When a tracked mower stands across a steep bank, its front idler pushes sideways with up to 2.7 kN on a track frame leg only 4.76 mm thick, and the leg needs help from there back to the front cross member. With x forward and z up from the ground, the idler's axle lies at z 147 and is set anywhere from x 359 to 409; its slide blocks have 34 mm heads that run on the leg's outer face and, with their bolts, stand 11 mm proud of it. The cross member is 50.8 mm square and ends against the same face at x 205, z 156, a bulkhead crosses the frame at x 115, and a 52 mm window at x 135, z 162 must stay open. The leg reaches z 70 to 222 at the cross member and tapers to x 455 in front. Two per machine, 600 a year, in mud.

The leg bends like a cantilever from the cross member, so a flat plate welded along it is the shortest cure. With the idler fully forward the lever is 409 - 230 = 179 mm, and 2.7 kN gives 480 Nm.

A plate 12.7 mm thick and 100 mm high there sees about 180 MPa, even if the thin leg carried nothing. That calls for S355. The profile is laser cut.

A slot 36 mm wide lets the 34 mm heads travel inside the plate's thickness. It leaves 19 mm of steel below and 12 to 17 above, and the nose closes round its front end at x 449, so both strips are held at each end.

The cross member is welded into a 51.1 mm square hole. The plate runs back to x 90, past the bulkhead, to pass the moment on, and keeps the window open.

The model, in CadQuery:

```python
"""Frame doubler."""

import cadquery as cq

HEAVY = 12.7
BOX, BOX_WALL = 50.8, 3.175
TRACK_PITCH = 72
TRACK_LINKS = 34
TEETH = 10
WHEEL_R = 105
CARCASS = 18
LUG_H = 24
WHEEL_Z = WHEEL_R + CARCASS + LUG_H
WHEELBASE = (TRACK_LINKS - TEETH) * TRACK_PITCH / 2
SPROCKET_X = -465
IDLER_X = SPROCKET_X + WHEELBASE
FRAME_FRONT = 245
FRAME_WINDOWS = [(-200, 162, 52), (-35, 162, 52), (135, 162, 52), (300, 150, 52)]  # x, z, diameter
BOGIE_X = (-190, 115)
TENSION_BACK = 40
TENSION_ON = 10
SLIDER_HEAD = 34
CROSS_X, CROSS_Z, SEAT_Z = (-300, 205), 156, (110, 210)


def make_member_seat(outline, member, window, slot):
    """Takes the end of a cross member, and carries its moment along the track frame to a bulkhead"""
    origin = (0, HEAVY / 2, 0)
    plate = cq.Workplane("XZ", origin=origin).polyline([c[:2] for c in outline]).close().extrude(HEAVY)
    for x, z, radius in (c for c in outline if len(c) > 2):
        plate = plate.edges(cq.selectors.NearestToPointSelector((x, 0, z))).fillet(radius)

    socket = (
        cq.Workplane("XZ", origin=origin)
        .center(member, CROSS_Z)
        .rect(BOX + 0.3, BOX + 0.3)
        .extrude(HEAVY)
        .edges("|Y")
        .fillet(2 * BOX_WALL)
    )

    x, z, diameter = window
    start, end, width = slot
    openings = (
        cq.Workplane("XZ", origin=origin)
        .moveTo(x, z)
        .circle(diameter / 2)
        .moveTo((start[0] + end[0]) / 2, start[1])
        .slot2D(end[0] - start[0] + width, width)
        .extrude(HEAVY)
    )
    return plate.cut(socket).cut(openings)


rear, (low, top) = BOGIE_X[1] - 25, SEAT_Z
nose = [(420, low, 10), (449, 131, 10), (449, 160, 10), (435, 174, 10), (335, 184), (FRAME_FRONT + 20, 195, 10)]  # it takes the idler's side thrust
slot = (IDLER_X - TENSION_BACK, WHEEL_Z), (IDLER_X + TENSION_ON, WHEEL_Z), SLIDER_HEAD + 2

result = make_member_seat([(rear, top, 10), (rear, low, 10), *nose, (FRAME_FRONT - 5, top, 10)], CROSS_X[1], FRAME_WINDOWS[2], slot)
```
